- Job: front cross member of a small tracked machine's frame. It carries the front bolts of two towers that hold a lifting tool.
- Datum: the machine's middle plane and the member's own mid-height.
- Side rails: 40 mm square steel tube, inner faces 205 mm either side of the middle. Its top must be level with theirs, and its front flush with their ends.
- Tower feet: 6 mm plates lying on top, one M10 bolt each from above, 97 mm either side of the middle.
- Front apron: 3 mm plate against the front face, two M10 bolts at mid-height, 57 mm either side.
- Load: each tower foot can press down with 4.6 kN when the tool is pulled up against a snag.
- Mud and wet; bolts are undone for repairs.
- 400 a year.

The rails leave 410 mm between them and set the height, so I saw the member from the same 40 x 40 tube, in S235 with a 4 mm wall, and weld it in. No fold or die is needed.

A 4 mm wall gives an M10 thread under three turns, and a bolt through the hollow would squeeze the tube. So each bolt gets a 16 mm hole drilled through both walls, for a round sleeve nut 40 mm long that is welded in. Two run vertically at 97 mm and two horizontally at 57 mm. At 40 mm apart, they miss each other by 24 mm.

The vertical holes are the weak section. Taking the ends as merely supported, 4.6 kN at 108 mm from the rail gives 497 N m. With the holes taken out, the section modulus is about 3,700 mm³, so the stress is 134 MPa against a yield of 235 MPa. Powder coating follows welding.

The part in FreeCAD (millimetres):

```python
"""Front cross tube."""

import FreeCAD as App
import Part
from FreeCAD import Vector

SIDES = (-1, 1)
INSERT = 16
TUBE, TUBE_WALL, TUBE_R = 40, 4, 6
RAIL_Y = 225
APRON_BOLT_Y = 57
TOWER_BOLT_Y = 97
CROSS_L = 2 * RAIL_Y - TUBE


def rounded_bar(size, r):
    bar = Part.makeBox(size, CROSS_L, size, Vector(-size / 2, -CROSS_L / 2, -size / 2))
    long_edges = [e for e in bar.Edges if abs(e.CenterOfMass.y) < 1e-6]
    return bar.makeFillet(r, long_edges)


def make_cross_tube():
    outer = rounded_bar(TUBE, TUBE_R)
    inner = rounded_bar(TUBE - 2 * TUBE_WALL, TUBE_R - TUBE_WALL)
    return outer.cut(inner)


def make_tower_cross_tube():
    holes = [
        Part.makeCylinder(INSERT / 2, TUBE, Vector(0, s * TOWER_BOLT_Y, TUBE / 2), Vector(0, 0, -1))
        for s in SIDES
    ]
    return make_cross_tube().cut(holes)


holes = [
    Part.makeCylinder(INSERT / 2, TUBE, Vector(-TUBE / 2, s * APRON_BOLT_Y, 0), Vector(1, 0, 0))
    for s in SIDES
]
tube = make_tower_cross_tube().cut(holes)

result = tube
Part.show(result)
```
